A die-cast connector box stands on a servo motor's flat frame, and leads pass between them. This part seals that joint against water jets and oil mist. Coordinates start at the box's centre, with x toward the motor's front.

- Box foot: 42 mm wide from x = -29 to 20, then 32 mm wide to x = 29.
- Box opening: a cross of 34 × 25 and 25 × 36 mm, plus a duct 11 mm wide to x = -26.
- Frame window: 18 mm along x and 20 mm across, corners 4.5 mm, centred at x = -14, edges broken 0.5 mm.
- Four M3 screws at (-22.7, ±13.5) and (24, ±11.5).
- The closed joint is 0.8 mm high.
- 6,000 a year.

Oil mist and flat faces lead to NBR sheet, cut on a steel-rule die; no moulding tool is needed for a flat shape.

The sheet is 1 mm thick and closes to 0.8, a squeeze of 20%. The outline follows the box's foot, so nothing sticks out and the whole foot bears on rubber. The opening also follows the box, but stands 0.3 mm inside its end and side walls, so a gasket shifted by up to 0.3 mm still covers the rim's inner edge there. On the side that it moves away from, it bares as much of the outer edge, and 2.7 of the rim's 3 mm still seal. Between the opening and the outer edge at least 3.3 mm of rubber remain.

The screw holes are 3.2 mm, close round M3, and lie outside the opening. The tightest spot is between a rear screw and the corner of the frame's window, where 2.4 mm of land still seals.

The part in build123d (millimetres):

```python
"""Box gasket."""

from math import radians, sin, tan
from build123d import *

M3 = 3
GASKET_T = 1
BOX_L = 40
BOX_W = 42
BOX_WALL = 3
BOX_R = 3
FOOT_REACH = 29
DUCT_W = 16
TOE_W = 32  # front foot
BOX_SCREWS = [(-22.7, -13.5), (-22.7, 13.5), (24, -11.5), (24, 11.5)]
BOX_COLUMN = 12.5


def figure(points, plane=Plane.XY):
    """A polygon through (u, v) or (u, v, corner radius)."""
    bends = []
    for before, corner, after in zip([points[-1], *points], points, [*points[1:], points[0]]):
        at = Vector(corner[:2])
        back, on = (Vector(before[:2]) - at).normalized(), (Vector(after[:2]) - at).normalized()
        half, radius = radians(back.get_angle(on)) / 2, sum(corner[2:])
        bends.append([at + back * (radius / tan(half)), at + (back + on).normalized() * (radius / sin(half) - radius), at + on * (radius / tan(half))] if radius else [at])
    edges = [Edge.make_three_point_arc(*bend) for bend in bends if len(bend) == 3]
    edges += [Edge.make_line(one[-1], other[0]) for one, other in zip(bends, [*bends[1:], bends[0]]) if (one[-1] - other[0]).length > 1e-6]
    face = Face(Wire.combine(edges)[0])
    return plane * (face if face.normal_at().Z > 0 else -face)


def bores(places, diameter, plane=Plane.XY):
    with BuildSketch(plane) as sketch:
        with Locations(*places):
            Circle(diameter / 2)
    return sketch.sketch


def box_foot(plane):
    with BuildSketch(plane) as sketch:
        with Locations(((BOX_L / 2 - FOOT_REACH) / 2, 0)):
            Rectangle(BOX_L / 2 + FOOT_REACH, BOX_W)
        with Locations((FOOT_REACH / 2, 0)):
            Rectangle(FOOT_REACH, TOE_W)
        fillet([v for v in sketch.vertices() if v.X > 0 and abs(v.Y) > BOX_W / 2 - 0.1], BOX_R)
        fillet([v for v in sketch.vertices() if abs(v.X) > FOOT_REACH - 0.1], 1.5)
    return sketch.sketch


def box_mouth(plane, less=0):
    """The room for the leads, with the duct over the frame's window; the corners stay full for screws in the box's top."""
    end, side, column, duct = BOX_L / 2 - BOX_WALL - less, BOX_W / 2 - BOX_WALL - less, BOX_COLUMN, DUCT_W / 2 - BOX_WALL + 0.5
    corner = [(end, column, 1.5), (column, column, 2.5), (column, side, 1.5)]
    half = [*corner, *[(-x, y, radius) for x, y, radius in reversed(corner)], (-end, duct, 2), (BOX_WALL + less - FOOT_REACH, duct, 2)]
    return figure(half + [(x, -y, radius) for x, y, radius in reversed(half)], plane)


with BuildPart() as gasket:
    extrude(box_foot(Plane.XY), amount=GASKET_T)
    extrude(box_mouth(Plane.XY, 0.3), amount=GASKET_T, mode=Mode.SUBTRACT)
    extrude(bores(BOX_SCREWS, M3 + 0.2), amount=GASKET_T, mode=Mode.SUBTRACT)

result = gasket.part
```
